Design the carriage between a dispenser's dosing pawl and its tip's piston, 20,000 a year. Positions are in mm at the lower stop: x from centre, y back from the tip's axis, z above the handle's foot.

- Piston: 7.5 head, top at z 23, enters from below.
- Locking lever: 4.4 thick, on a 2 mm pin at y 8, z 27, gripping the head from behind. Its 2 mm cross pin swings 25° forward from y −3.5, z 49. Its roller clicks behind y 1.2, z 52.5.
- Pawl: three 3.8 wide teeth, 0.5 apart, bite 0.3 at y −11.5 and push down to z 107 with 20 N.
- Tooth cover: 6.8 wide, rides at y −11.4, must lose support above z 106.85.
- Brake shoe: 3 mm, sprung against x 5.5 at y 0.7, z 26.6.
- Rails: 11 apart between y −4.6 and 6.2, 8.3 beyond. Above z 105.5 the rack runs between ribs 7.4 apart, backed at y −14.4 against the pawl.
- Stops: z 31 below, z 105 above; travel 51.5.

Wiped with ethanol.

The pawl's small teeth decide the material. At 20 N they press with 20/(3 × 3.8 × 0.3) = 5.8 MPa, or 17.5 MPa if one tooth bears alone. PBT-GF30 carries that and moulds to a steady pitch.

The rack has 0.5 mm teeth over 52 mm, enough for the 51.5 mm travel. Their upper faces are square to take the push; their undersides slope so the pawl can slip back up. A smooth land on each side stands 0.1 mm above the crests, so the cover never rubs on the teeth. At z 106.85 the lands slope away. The cover sinks there, and the slope lifts it again as the carriage rises.

The body is 10.4 mm wide between the rails and 8 mm beyond them. A funnel, 9.2 mm at its mouth, leads the piston's head into its socket. A curved slot 2.5 mm wide lets the cross pin swing, and a bridge with a round end gives the roller its click. The teeth face the mould's pull; slides form the socket and side holes.

The model, in CadQuery:

```python
"""Carriage. Its wide waist runs between the rails of both shells, from end to end; the cheeks stand out between them."""

import cadquery as cq
from math import cos, hypot, radians, sin, tan

DRAFT = 0.6
PLAY = 0.25
CLOSE = 0.1
SETTING = 3
SCALE, RESERVE, STEP_END = 50, 1.5, 107
PITCH, TOOTH, CREST, RACK_W, TEETH_W, RACK_FRONT, RACK_BACK, RACK_RAMP = 0.5, 0.35, 0.1, 7, 5.6, -14.35, -11.4, (1.7, 1.35)
PAWL_TEETH = 3
PIN_D = 2
BEAK_LEAD = 1.1
CARRIAGE_W, CHEEKS_W, CARRIAGE_Z, CARRIAGE_STEP, BRIDGE_Z, SOCKET = 10.4, 8, (14, 53.5), 31, 51.5, (-5, 4)
BRAKE_Y, BRAKE_Z, BRAKE_D, BRAKE_FLOOR = 0.7, 26.6, 3, -3.9
LEVER_Y = 8
LEVER_Z = 27
LEVER_T = 4.4
LEVER_SWING = 25
HUB_R = 2.5
SHOE_Y = -3.5
SHOE_Z = 49
HEEL_Y = 6.1
NOSE_Y = 1.2
FLANGE_Z = (6, 10)
RING_D = 7.5
HEAD_H = 13


def swung(point, about, angle):
    """A (y, z) point, turned about another so that what lies above that one comes forward."""
    y, z, a = point[0] - about[0], point[1] - about[1], radians(angle)
    return about[0] + y * cos(a) - z * sin(a), about[1] + y * sin(a) + z * cos(a)


SLOPE = tan(radians(DRAFT))
HEAD_TOP = FLANGE_Z[1] + HEAD_H
STROKE = SCALE + RESERVE
COVER_END = STEP_END + SETTING + BEAK_LEAD
PIVOT, FRONT_RAIL, REAR_RAIL = (LEVER_Y, LEVER_Z), SHOE_Y - PIN_D / 2 - CLOSE, HEEL_Y + CLOSE
NOSE_R = (CARRIAGE_Z[1] - BRIDGE_Z) / 2


def rib(x0, x1, z0, z1, top, root):
    """A drafted bar along y, of that size at y = top. Subtracted, it is a pocket with its floor there."""
    growth = 2 * abs(root - top) * SLOPE
    return (
        cq.Workplane("XZ", origin=((x0 + x1) / 2, top, (z0 + z1) / 2))
        .rect(x1 - x0, z1 - z0)
        .workplane(offset=top - root)
        .rect(x1 - x0 + growth, z1 - z0 + growth)
        .loft(ruled=True)
    )


def cross_hole(y, z, d):
    return cq.Workplane("YZ").center(y, z).circle(d / 2).extrude(20, both=True)


def across(points, width):
    """A side profile of (y, z) points, extruded evenly about x = 0."""
    return cq.Workplane("YZ").polyline(points).close().extrude(width / 2, both=True)


def carriage_top(y):
    return CARRIAGE_Z[1] - (y - RACK_BACK) * SLOPE


def piston_socket():
    """Takes the ringed head of the tip's piston through a funnel."""
    low, r = CARRIAGE_Z[0], RING_D / 2
    return (
        cq.Workplane("XZ")
        .polyline([(0, low), (r + 0.85, low), (r + 0.2, low + 1.6), (r + 0.1, HEAD_TOP + 0.1), (0, HEAD_TOP + 0.1)])
        .close()
        .revolve(360, (0, 0), (0, 1))
    )


def shoe_slot():
    """The lever's guide pin swings in it."""
    y, z = SHOE_Y - LEVER_Y, SHOE_Z - LEVER_Z
    side = (PIN_D / 2 + PLAY) / hypot(y, z)
    inner, outer = [
        [swung((LEVER_Y + y * s, LEVER_Z + z * s), PIVOT, LEVER_SWING * k / 2) for k in range(3)]
        for s in (1 - side, 1 + side)
    ]
    return (
        cq.Workplane("YZ")
        .moveTo(*inner[0])
        .threePointArc(inner[1], inner[2])
        .tangentArcPoint(outer[2], relative=False)
        .threePointArc(outer[1], outer[0])
        .tangentArcPoint(inner[0], relative=False)
        .close()
        .extrude(4 * CARRIAGE_W, both=True)
    )


def brake_bore():
    return cq.Workplane(obj=cq.Solid.makeCone(
        BRAKE_D / 2 + 0.01, BRAKE_D / 2 + 0.3, 0.29 / SLOPE,
        cq.Vector(BRAKE_FLOOR, BRAKE_Y, BRAKE_Z), cq.Vector(1, 0, 0),
    ))


low, (front, back), gap, roof, waist = CARRIAGE_Z[0], SOCKET, LEVER_T / 2 + PLAY, HEAD_TOP + 2, (FRONT_RAIL + PLAY, REAR_RAIL - 0.3)
land_end = COVER_END - SETTING - RESERVE + PITCH / 2  # beyond it the tooth cover sinks
flanks = [STEP_END - k * PITCH for k in range(1, round(STROKE / PITCH) + PAWL_TEETH)]
teeth = [point for z in flanks for point in ((RACK_BACK - CLOSE - TOOTH, z), (RACK_BACK - CLOSE, z), (RACK_BACK - CLOSE, z - CREST))]

room = (  # of the lever, between the bridge and the brake's boss
    rib(-gap, gap, roof, BRIDGE_Z - 0.1, 0, -20)
    .union(rib(-gap, gap, roof, BRIDGE_Z - 0.1, 0, 20))
    .union(rib(-gap, gap, BRIDGE_Z - 1, BRIDGE_Z + 5, NOSE_Y, 20))
    .cut(cross_hole(NOSE_Y, BRIDGE_Z + NOSE_R, 2 * NOSE_R))
    .cut(across([(-2.3, roof - 1), (-2.1, BRAKE_Z + 2), (0, BRAKE_Z + 2.9), (2.4, BRAKE_Z + 2.6), (3.4, BRAKE_Z + 1.4), (3.5, roof - 1)], 20))
)

halves = [
    rib(abs(y) * SLOPE - w / 2, w / 2 - abs(y) * SLOPE, 0, 60, y, 0)
    for w, ends in ((CHEEKS_W, (-15, 15)), (CARRIAGE_W, waist))
    for y in ends
]
top = land_end + RACK_RAMP[1]
carriage = (
    across([(front, low), (back, low), (back, HEAD_TOP - 0.5), (LEVER_Y + HUB_R, LEVER_Z - HUB_R), (LEVER_Y + HUB_R, LEVER_Z + HUB_R), (waist[1], LEVER_Z + 6),
            (waist[1], carriage_top(waist[1])), (RACK_FRONT, carriage_top(RACK_FRONT)), (RACK_FRONT, CARRIAGE_STEP + 0.05), (-7, CARRIAGE_STEP - 0.05), (front, roof + 1)], 20)
    .intersect(halves[0].union(halves[1]).union(halves[2]).union(halves[3]))
    .cut(room)
    .cut(rib(-gap, gap, low - 1, HEAD_TOP + 0.15, 0, 12))
    .cut(rib(-gap, gap, low, roof + 1, 3.5, 12))  # and the window of the claw
    .cut(piston_socket())
    .cut(shoe_slot())
    .cut(brake_bore())
    .cut(cross_hole(*PIVOT, PIN_D + 0.05))
    .union(across([(RACK_FRONT, BRIDGE_Z + 1), (RACK_BACK, BRIDGE_Z + 1), (RACK_BACK, land_end), (RACK_BACK - RACK_RAMP[0], top), (RACK_FRONT, top)], RACK_W))
    .cut(across([(0, top), (RACK_BACK - RACK_RAMP[0] - 0.1, top), *teeth[:-1], (0, flanks[-1])], TEETH_W))
)

result = carriage
```
